Inside the body of a six-rotor spraying drone, one part ties the six arm clamps together from above. 500 a year.

Datum: the body's centre, x to the right. Arms lie at 0, 61.5, 118.5, 180, 241.5 and 298.5 degrees.

- Each clamp has four flat-topped bosses, 9.4 mm across, at radii 84 and 138 along the arm and 26.5 to each side. An M4 screw comes up through each, and must find its thread here.
- At full thrust an outer screw pulls with 660 N.
- An octagonal circuit board below, 112 across its flats and 131 across its corners, must lift out past the part.
- A shelf above is held by four M3 screws at (±66, ±37).
- Cover posts 11 mm thick pass at (±98, ±88) and (0, ±150).
- Across each arm, the housing's wall stands at least 150 from the centre.
- Dry, but it shakes. Keep it light.

Every screw pulls straight down onto a boss, so the part hardly bends. It mainly has to hold threads and keep six clamps in place. A flat 2 mm plate of 6061 does that, and a laser cuts it at 500 a year without a tool.

The threads are self-clinching nuts: 24 holes of 5.4 mm for M4 and four of 4.2 mm for M3. The M4 nuts sit on top, so that the 660 N presses them into the sheet.

The outline is a star. Its arms are 68 wide and end at 146, which leaves metal round the outer nuts and 4 mm to the wall. Between them it is notched in to radius 100 to save weight, which also clears the front and rear posts. The side posts pass in scallops of 14 mm diameter.

The round opening of 136 lets the board's 131 mm corners through with 2.5 mm all round. Corners have a radius of 6.

The model, in CadQuery:

```python
"""Deck."""

import math
import cadquery as cq

PAIR_ANGLE = 57  # between the two front arms, and between the two rear arms
ARM_ANGLES = [0, 90 - PAIR_ANGLE / 2, 90 + PAIR_ANGLE / 2, 180, 270 - PAIR_ANGLE / 2, 270 + PAIR_ANGLE / 2]
POSTS = [(0, 150), (0, -150)] + [(x, y) for x in (98, -98) for y in (88, -88)]
CLAMP_R = 111
CLAMP_PITCH = 54
CLAMP_Y = 26.5
DECK_T = 2
DECK_TIP = (146, 34)
DECK_NOTCH = 100
DECK_POST_ROOM = 14
DECK_OPENING = 136
SHELF_SCREWS = [(x, y) for x in (66, -66) for y in (37, -37)]
CLINCH_NUTS = {3: (4.2, 6.3, 1.5), 4: (5.4, 7.9, 2)}  # hole, body and height of self-clinching nuts
CLAMP_SCREWS = [(x, y) for x in (CLAMP_PITCH / 2, -CLAMP_PITCH / 2) for y in (CLAMP_Y, -CLAMP_Y)]


def turned(point, angle):
    c, s = math.cos(math.radians(angle)), math.sin(math.radians(angle))
    return (point[0] * c - point[1] * s, point[0] * s + point[1] * c)


def on_arms(points):
    return [turned(p, angle) for angle in ARM_ANGLES for p in points]


def clamp_screws():
    return on_arms([(CLAMP_R + x, y) for x, y in CLAMP_SCREWS])


between = [(a + b) / 2 for a, b in zip(ARM_ANGLES, ARM_ANGLES[1:] + [360])]
star = [p for a, b in zip(ARM_ANGLES, between) for p in (turned((DECK_TIP[0], -DECK_TIP[1]), a), turned(DECK_TIP, a), turned((DECK_NOTCH, 0), b))]

holes = (
    cq.Workplane("XY")
    .circle(DECK_OPENING / 2)
    .pushPoints(clamp_screws())
    .circle(CLINCH_NUTS[4][0] / 2)
    .pushPoints(SHELF_SCREWS)
    .circle(CLINCH_NUTS[3][0] / 2)
    .pushPoints(POSTS)
    .circle(DECK_POST_ROOM / 2)
    .extrude(DECK_T)
)

result = (
    cq.Workplane("XY")
    .polyline(star)
    .close()
    .extrude(DECK_T)
    .edges("|Z")
    .fillet(6)
    .cut(holes)
)
```
